- Thumb screw that draws a slit bronze collar shut to lock a rotating sleeve. It is removed when a motor takes over.
- Datum: the collar's seat for the screw's shoulder, z = 0, outward positive.
- Collar: 5.5 mm clear hole to z = -7.5, a 7 mm slit, then an M5 x 0.8 thread from -14.5 to -22. The seat is 8 mm wide.
- The screw runs tangentially, 62.5 mm from the sleeve's axis; the seat lies 11 mm from the radius square to it.
- The sleeve round it is 145 mm across, with an open window for the screw. Fingers must reach the head outside it.
- Everything must stay within 115 mm of the sleeve's axis.
- Pull needed: 1,200 N, tightened by fingers.
- Air, baked at 250 °C. 150 a year.

The seat is buried inside the sleeve, so the head has to stand off on a long stem. At 48 mm, the knob clears the 145 mm sleeve by about 3.5 mm and its far corner stays about 102 mm from the axis.

The stem is 7.5 mm across, to fit the 8 mm seat, and its end is the shoulder that presses on the collar. The M5 shank is 22 mm long and ends flush with the tapped side. Only its last 14 mm are threaded, so plain shank lies in the clear hole.

For 1,200 N the fingers need about 1.4 Nm, which on a 30 mm knob is 47 N at each side. Sixty grooves round the 8 mm thick rim give grip. The pull stresses the M5 core to about 95 MPa.

303 stainless steel turns cleanly in one piece and needs no plating that a bake could spoil.

The model, in CadQuery:

```python
"""Brake screw."""

import cadquery as cq

EDGE = 0.5
BRAKE_D = 5
BRAKE_L = 22
STEM_D, STEM_L, KNOB_D, KNOB_T, KNURLS, KNURL = 7.5, 48, 30, 8, 60, 0.5

brake = (
    cq.Workplane("XY", origin=(0, 0, -BRAKE_L))
    .circle(BRAKE_D / 2)
    .extrude(BRAKE_L)
    .faces("<Z")
    .edges()
    .chamfer(EDGE)
)
stem = cq.Workplane("XY").circle(STEM_D / 2).extrude(STEM_L)
knob = (
    cq.Workplane("XY", origin=(0, 0, STEM_L))
    .circle(KNOB_D / 2)
    .extrude(KNOB_T)
    .edges("%CIRCLE")
    .chamfer(EDGE)
)
# square grooves, corner inwards
knurls = (
    cq.Workplane("XY", origin=(0, 0, STEM_L))
    .polarArray(KNOB_D / 2, 0, 360, KNURLS)
    .polygon(4, KNURL * 2**0.5)
    .extrude(KNOB_T)
)

result = knob.cut(knurls).union(stem).union(brake)
```
